Inner wall of a site robot's wheel leg; 40 a year, for wet, dusty floors. Positions are (y, z) in mm: y rearward from the machine's middle, z from the floor.
- It stands on the floor plate at z 116, under a cover at z 326, between end plates at y −436 and 356.
- M6 ties: y −290, 70, 200 at z 316; −413, 333 at 313.5; −195, −155, 100, 140 at 124. Steering seat, M6: −386, −302 at 229.
- M5 to the middle box: y 46 and 306, at z 293 and 315.
- Rocker pin, M10, at (186, 240), 0.6 kN. A 16 mm sleeve at (−35, 258) swings about it and must stop at ±4°.
- Steered wheels at y −344 and 268 sweep through this plane up to z 170; so does the middle axle's end, near (−35, 95).
- Cable grommets, hole 28: (−185, 229), (268, 276). Cable clamp, M4: (−220, 222).

The plate is a hole pattern with wheel cut-outs, so it is laser-cut from 4 mm 5052 sheet, with no bends. If the M10 screw bears on its hole, 600 N over 10 × 4 mm is 15 MPa, so 4 mm is enough.

Two lobes reach down to z 116 between the wheels and take the lower ties. Between and beyond them the edge rises to z 207 in front, 214 in the middle and 240 at the rear, clear of the steered wheels and the middle axle.

The travel stop is cut into the plate: an arched slot about the pin, 17 wide for the 16 mm sleeve. Its end centres lie at ±3.87°; the 0.5 mm of play at each end makes up the ±4°.

Holes are 6.6 for M6, 5.5 for M5 and 11 for M10. The two 28 mm holes take the grommets directly.

The part in OpenSCAD (millimetres):

```openscad
// Inner side plate.

$fn = 96;

BOTH = [-1, 1];
// Clearance holes for M4, M5, M6 and M10
CLEAR_4 = 4.5;
CLEAR_5 = 5.5;
CLEAR_6 = 6.6;
CLEAR_10 = 11;
LEG_GROMMET = 28;
LEG_GRIP = [-220, 222];
FRONT_Y = -344;
MIDDLE_Y = -35;
REAR_Y = 268;
LEG_T = 4;
LEG_FRONT = -440;
LEG_BACK = 360;
DECK = 330;
LEG_TOP = DECK - LEG_T;
LEG_MID = (LEG_FRONT + LEG_BACK) / 2;
TIE = 20;
TIE_YS = [-290, 70, 200];
END_TIE_W = 30;
END_TIE_H = 25;
END_TIE_SIDE = 8;
END_TIE_Y = LEG_FRONT + LEG_T + END_TIE_W / 2;
END_TIE_Z = LEG_TOP - END_TIE_H / 2;
FOOT_TIE_H = 16;
FOOT_TIE_YS = [-175, 120];
FOOT_TIE_END = 20;
FLOOR_Z = 116;
WEB_YS = [30, 290];
WEB_ZS = [293, 315];
WEB_HOLE_Y = 16;
// well behind the machine's centre of mass; the weight rests on this pin and on the front wheels
PIVOT_Y = 186;
PIVOT_Z = 240;
ROCK = 4;
STOP_Z = 258;
SLEEVE_D = 16;
RING_H = 15;
RING_Z = 206;
SEAT_RECESS = 2;
SEAT_SCREW_Y = 42;
SEAT_SCREW_Z = 10;
SEAT_Z = RING_Z + RING_H - SEAT_RECESS;

function other_end(y) = 2 * LEG_MID - y;

LEG_SCREWS = [
    for (y = TIE_YS) [y, LEG_TOP - TIE / 2],
    [END_TIE_Y + END_TIE_SIDE, END_TIE_Z],
    [other_end(END_TIE_Y + END_TIE_SIDE), END_TIE_Z],
    for (y = FOOT_TIE_YS, s = BOTH) [y + s * FOOT_TIE_END, FLOOR_Z + FOOT_TIE_H / 2],
    for (s = BOTH) [FRONT_Y + s * SEAT_SCREW_Y, SEAT_Z + SEAT_SCREW_Z]
];
WEB_SCREWS = [for (y = WEB_YS, z = WEB_ZS) [y + WEB_HOLE_Y, z]];
LEG_CABLE_HOLES = [[-185, 229], [REAR_Y, 276]];

module circles(d, points) {
    for (p = points)
        translate(p) circle(d = d);
}

// A polygon with rounded corners.
module rounded(points, radius) {
    offset(r = -radius) offset(r = 2 * radius) offset(delta = -radius)
        polygon(points);
}

// An arched slot about the origin, with round ends.
module slot_arc(r, width, start, end, steps = 32) {
    angles = [for (i = [0:steps]) start + (end - start) * i / steps];
    inner = r - width / 2;
    outer = r + width / 2;
    polygon([
        for (a = angles) outer * [cos(a), sin(a)],
        for (i = [steps:-1:0]) inner * [cos(angles[i]), sin(angles[i])]
    ]);
    for (a = [start, end])
        rotate(a) translate([r, 0]) circle(d = width);
}

// Two lobes reach down between the wheels; the arched slot ends the rocker's travel.
module side_plate_sketch(foot) {
    front = LEG_FRONT + LEG_T;
    back = LEG_BACK - LEG_T;
    arm = [MIDDLE_Y - PIVOT_Y, STOP_Z - PIVOT_Z];
    swing = ROCK - 0.5 / norm(arm) * 180 / PI;
    middle = atan2(arm[1], arm[0]);
    difference() {
        rounded([
            [front, LEG_TOP], [front, 207],
            [-268, 207], [-219, foot], [-115, foot], [-79, 214],
            [17, 214], [80, foot], [178, foot], [205, 240],
            [back, 240], [back, LEG_TOP]
        ], 2);
        circles(CLEAR_6, LEG_SCREWS);
        circles(CLEAR_10, [[PIVOT_Y, PIVOT_Z]]);
        translate([PIVOT_Y, PIVOT_Z])
            slot_arc(norm(arm), SLEEVE_D + 1, middle - swing, middle + swing);
    }
}

rotate([90, 0, 90])
    linear_extrude(height = LEG_T, center = true)
        difference() {
            side_plate_sketch(FLOOR_Z);
            circles(CLEAR_5, WEB_SCREWS);
            circles(LEG_GROMMET, LEG_CABLE_HOLES);
            circles(CLEAR_4, [LEG_GRIP]);
        }
```
